- Stands in the middle of a steel battery compartment, between a left and a right pack, and holds the socket that each pack plugs into as it slides home.
- Datum: top of the compartment's floor, on the post's centre line.
- Two sockets, back to back, centred at height 117. Each has a 100 × 64 mm flange, 6 mm thick, with two M5 screws on a diagonal at (-42, -14) and (42, 14) from its centre. Seen from one side the other socket's diagonal is mirrored.
- The packs' plugs leave 8 mm between the sockets' backs.
- At height 280 a 20 mm square rail crosses under the roof and needs a prop. At the very worst it passes down the whole deck load, 7.85 kN.
- 30 a year, in a welded and painted steel hull.

One flat plate does both jobs. It is 8 mm thick, the full gap between the sockets, laser cut from S235 and welded to floor and rail.

The lower part is 130 mm wide, so a 100 mm flange bears on it all round. Four M5 threads serve both sockets, two for each, because the mirrored diagonals don't meet. An M5 × 12 screw through the 6 mm flange goes 6 mm deep and stays inside the plate, clear of the socket behind.

Above the sockets the plate narrows to 30 mm at the rail. The rail crosses that end and covers only 20 mm of it, so with the whole 7.85 kN the stress is 7,850 / (20 × 8) = 49 MPa. If only the 12 mm flat between the rail's rounded corners bears, it is 7,850 / (12 × 8) = 82 MPa, about a third of S235's yield strength. A strip 30 mm wide over all 280 mm would buckle only at about 34 kN.

CAD program (CadQuery, mm):

```python
"""Socket post. y is up, and y = 0 lies 18 above the compartment's floor; the plate's thickness runs from z = 0 to 8."""

import cadquery as cq

THIN_T = 3
BOX_REAR = -722
BOX_FRONT = -247
BOX_Z = 360
ROOF_Z = 663
OPENING = (BOX_REAR + 16, BOX_FRONT - 17, 374, 646)  # battery opening: x from, to, z from, to
RAIL = 20
DRAWER_Z = OPENING[2] + 4
DRAWER_T = 3
PACK_Z = DRAWER_Z + DRAWER_T
PLUG_Z = 99
PLUG_SCREWS = [(-42, -14), (42, 14)]
SOCKET_POST_T = 8

floor = BOX_Z + THIN_T - PACK_Z
top = ROOF_Z - RAIL - PACK_Z
post = (
    cq.Workplane("XY")
    .polyline([(-65, floor), (65, floor), (65, 150), (15, top), (-15, top), (-65, 150)])
    .close()
    .extrude(SOCKET_POST_T)
    .edges("|Z and (not <Y) and (not >Y)")
    .fillet(20)
    .faces(">Z")
    .workplane(origin=(0, 0, 0))
    .pushPoints([(s * x, PLUG_Z + z) for x, z in PLUG_SCREWS for s in (-1, 1)])
    .hole(5)  # M5
)

result = post
```
